Seal a small cast lid to a flat, machined pad on a motor that must reach IP67 among oil and coolant. One is needed for each motor, 20,000 a year.

The lid is 44 x 39 mm. Four M3 screws pass at ±17 mm across and ±14.5 mm along, measured from its centre. The lid stands on a metal foot at each corner, which sets the gap to the pad at 0.8 mm; each foot begins 3.3 mm diagonally outside its screw and must not trap the seal. Two slots in the pad have to stay open. Each is 16 mm wide, and together they reach 15.4 mm before and behind the centre. The lid is hollow, and its rim is 3.2 mm wide at the ends and sides. Beside the slots the pad has two blind recesses, which reach 19.1 mm to either side of the centre and leave 2.9 mm of flat pad under the rim there. The lid is opened now and then for service.

Because the feet fix the gap, thickness alone decides the squeeze. A 1 mm sheet in 0.8 mm is pressed by 20 %, which soft NBR of 50 Shore bears for long, and NBR stands the oil. A flat shape like this is cut from sheet on a steel-rule die.

The outline follows the lid, but the corners are cut off 2.9 mm outside the screws. That leaves 0.4 mm to the feet, so the rubber can spread without creeping under them, and 1.3 mm of rubber still surrounds each 3.2 mm screw hole. The opening is 24 x 31 mm, just long enough for both slots. It leaves strips 4 mm wide at the ends and 10 mm at the sides, stiff enough to lay in place by hand. Between the screws only their outer edge is pressed and seals: 3.2 mm at the ends and 2.9 mm at the sides.

The part in CadQuery (millimetres):

```python
"""Cover gasket."""

import math

import cadquery as cq

LID_L = 39
LID_W = 44
LID_SCREW_X = 17
LID_SCREW_Z = 14.5
GASKET_T = 1
FOOT_FROM = 3.3
GASKET_ROOM = 0.4


def corners(x, y):
    return [(x, y), (-x, y), (-x, -y), (x, -y)]


LID_SCREWS = corners(LID_SCREW_X, LID_SCREW_Z)


def beyond_screws(distance):
    """The chamfer of the top cover's corners, from a distance outside each screw."""
    return (LID_W / 2 - LID_SCREW_X) + (LID_L / 2 - LID_SCREW_Z) - math.sqrt(2) * distance


GASKET_OPENING = (2 * LID_SCREW_X - 10, LID_L - 8)

opening = (
    cq.Workplane("XY")
    .rect(*GASKET_OPENING)
    .extrude(GASKET_T)
    .edges("|Z")
    .fillet(2)
)

gasket = (
    cq.Workplane("XY")
    .rect(LID_W, LID_L)
    .extrude(GASKET_T)
    .edges("|Z")
    .chamfer(beyond_screws(FOOT_FROM - GASKET_ROOM))
    .cut(opening)
)
screw_holes = cq.Workplane("XY").pushPoints(LID_SCREWS).circle(1.6).extrude(GASKET_T)

result = gasket.cut(screw_holes)
```
